Two air grippers hang side by side from this part at the end of a robot arm that loads machine tools. Measured from the centre of the round 50 mm adapter face that it bolts to, four M6 cap screws sit on a 40 mm circle at 45° and a 6 mm pin at (20, 0); the grippers' bodies, 74 x 42 mm, are centred at (0, ±24) and fully cover the plate above those screws, each held by two M4 screws at (-28, 13) and (28, -13) from its own centre; a blow nozzle with an M6 stud 8 mm long screws into the edge on the pin's side. Each gripper with its part weighs about 3.3 kg, coolant splashes it, and 2,000 are used a year.

The grippers need a flat face right over the heads of the mounting screws, so the heads must disappear. Counterbores 11 mm wide and 9 mm deep sink the M6 heads 3 mm below the surface and leave 3 mm under them. That makes the plate 12 mm thick. The same 12 mm lets the M6 nozzle thread sit in the middle of the edge with 3 mm above and below it.

The outline is 84 x 92 mm with 6 mm corners, which carries both gripper bodies over their full length. Their M4 threads go right through, so up to 12 mm of thread is there to grip.

The pin hole is reamed. One pin fixes a point, and the screws' clearance allows a slight turn about it, which is taught out when the tool is calibrated. The plate is milled from 6061-T6 in two set-ups, with the nozzle's thread made in a jig, then tumbled.

The model, in CadQuery:

```python
"""Gripper plate. The adapter's face, the brief's datum, lies at z = 25, and the grippers sit on the far side, at z = 37."""

import math
import cadquery as cq

DRILL_POINT = 118
TOOL_PIN = (20, 0)  # ISO 9409-1-40-4-M6
PLATE_LEVEL, GRIPPER_LEVEL, GRIPPERS = 25, 37, [(0, -24), (0, 24)]
GRIPPER_HOLES = [(-28, 13), (28, -13)]
GRIPPER_SCREWS = [(u, y + v) for _, y in GRIPPERS for u, v in GRIPPER_HOLES]

plate = (
    cq.Workplane("XY", origin=(0, 0, PLATE_LEVEL))
    .rect(84, 92)
    .extrude(GRIPPER_LEVEL - PLATE_LEVEL)
    .edges("|Z")
    .fillet(6)
)

plate = (
    plate.faces(">Z").workplane(origin=(0, 0, GRIPPER_LEVEL))
    .polarArray(20, 45, 360, 4)
    .cboreHole(6.6, 11, GRIPPER_LEVEL - 28)
    .faces(">Z").workplane(origin=(0, 0, GRIPPER_LEVEL))
    .pushPoints([TOOL_PIN])
    .hole(6)
    .faces(">Z").workplane(origin=(0, 0, GRIPPER_LEVEL))
    .pushPoints(GRIPPER_SCREWS)
    .hole(4)
)

# M6 tapped hole for the nozzle, with its drilled pilot
drill_tip = 2.5 / math.tan(math.radians(DRILL_POINT / 2))
nozzle_hole = (
    cq.Workplane("XY", origin=(42, 0, 31))
    .polyline([(0, 0), (0, 3), (-10, 3), (-10, 2.5), (-12.5, 2.5), (-12.5 - drill_tip, 0)])
    .close()
    .revolve(360, (0, 0, 0), (1, 0, 0))
)

result = plate.cut(nozzle_hole)
```
